Needed: 800 gears a year, two for each painting robot, to drive the hollow input hubs of its two largest reducers. Heights count from the hub's end face, positive away from the reducer.

- The hub is 124 mm across, with a centring spigot 89.96 mm in diameter and 5 mm high. It has six M6 threads on a 108 mm circle.
- A cable tube, 70 mm across, passes through the middle.
- One gear meshes with a 28-tooth pinion at 126 mm centres, teeth from −8 to +18. The other meshes with a 30-tooth idler at 128 mm, teeth from −8 to +16. Both mates have module 2 and a 20° pressure angle. Backlash is 0.1 mm.
- Reduction from the 28-tooth pinion: 3.5 to 1.
- Torque 84 N m rated, 190 N m peak, at up to 980 rpm in oil.
- Free height: −20 to +24 mm, within a room 325 mm across.

A ratio of 3.5 to a 28-tooth pinion fixes 98 teeth, so the gear is 200 mm across its tips. The teeth are 22 mm wide, from −6 to +16, and lie wholly within both mates' widths. At peak the tooth force is 190 / 0.098 = 1.94 kN.

The rim needs that width but the middle doesn't, so an 8 mm web joins the rim to the 90 mm bore. The web lies flat on the hub. Its other side is recessed 8 mm, which sinks the 6 mm screw heads below the gear's face. Six M6 screws at only 10 kN each, with friction of 0.1, hold 6 × 10,000 × 0.1 × 0.054 = 324 N m, so no key is needed.

16MnCr5 is turned, drilled, hobbed and case hardened for tooth life. The inside corners are filled so that they don't crack in the quench. The bore is ground afterwards, because it centres the teeth.

The part in FreeCAD (millimetres):

```python
"""Main gear. Heights here count from the face of the reducer's carrier, so the hub's end face lies at z = 122."""

import math
import FreeCAD as App
import Part
from FreeCAD import Vector

EDGE = 0.5  # lead-in on turned edges, and the break on plates
FILL = 1
CLEAR = {6: 6.6}
PRESSURE_ANGLE = math.radians(20)
BACKLASH = 0.1  # of a mesh

# Spur teeth between two heights; one tooth points along +x.
MODULE = 2
TEETH = 98
START = 116
END = 138
PITCH_R = MODULE * TEETH / 2
TIP = PITCH_R + MODULE

HUB_FACE = 122
SPIGOT = 45
GEAR_SCREWS = (6, 54, 6)
WEB = 8

ORIGIN = Vector(0, 0, 0)
Z = Vector(0, 0, 1)


def polar(r, angle, z):
    a = math.radians(angle)
    return Vector(r * math.cos(a), r * math.sin(a), z)


def circle(count, r, z):
    return [polar(r, 360 * k / count, z) for k in range(count)]


def half_tooth(r):
    """Half the angle that an involute tooth takes up at radius r, in degrees."""
    roll = math.acos(min(1, PITCH_R * math.cos(PRESSURE_ANGLE) / r))
    at_pitch = (MODULE * math.pi / 2 - BACKLASH / 2) / (2 * PITCH_R)
    return math.degrees(at_pitch + math.tan(PRESSURE_ANGLE) - PRESSURE_ANGLE - math.tan(roll) + roll)


def wheel_blank():
    """The turned wheel, with its square outside corners chamfered
    and its inside corners filled, so that they don't crack in the quench."""
    rim = PITCH_R - 5 * MODULE
    web_top = HUB_FACE + WEB
    profile = [
        (rim, START + EDGE), (rim + EDGE, START),
        (TIP - EDGE, START), (TIP, START + EDGE),
        (TIP, END - EDGE), (TIP - EDGE, END),
        (rim + EDGE, END), (rim, END - EDGE),
        (rim, web_top + FILL), (rim - FILL, web_top),
        (SPIGOT + EDGE, web_top), (SPIGOT, web_top - EDGE),
        (SPIGOT, HUB_FACE + EDGE), (SPIGOT + EDGE, HUB_FACE),
        (rim - FILL, HUB_FACE), (rim, HUB_FACE - FILL),
    ]
    points = [Vector(r, 0, z) for r, z in profile]
    blank = Part.Face(Part.makePolygon(points + points[:1])).revolve(ORIGIN, Z, 360)
    # the seam goes into a tooth space, so that no tooth is split
    return blank.rotated(ORIGIN, Z, 180 / TEETH)


def wheel_holes():
    count, r, screw = GEAR_SCREWS
    return [Part.makeCylinder(CLEAR[screw] / 2, WEB + 2 * EDGE, at)
            for at in circle(count, r, HUB_FACE - EDGE)]


def tooth_spaces():
    radii = [PITCH_R + k * MODULE for k in (-1.25, -0.85, -0.45, 0, 0.55, 1.1)]
    flank = [polar(r, half_tooth(r), START) for r in radii]
    other = [polar(r, 360 / TEETH - half_tooth(r), START) for r in radii]
    flank_curve = Part.BSplineCurve()
    flank_curve.interpolate(flank)
    other_curve = Part.BSplineCurve()
    other_curve.interpolate(other)
    space = Part.Wire([
        flank_curve.toShape(),
        Part.LineSegment(flank[-1], other[-1]).toShape(),
        other_curve.toShape(),
        Part.LineSegment(other[0], flank[0]).toShape(),
    ])
    gap = Part.Face(space).extrude(Vector(0, 0, END - START))
    return [gap.rotated(ORIGIN, Z, 360 * k / TEETH) for k in range(TEETH)]


result = wheel_blank().cut(wheel_holes()).cut(tooth_spaces())
Part.show(result)
```
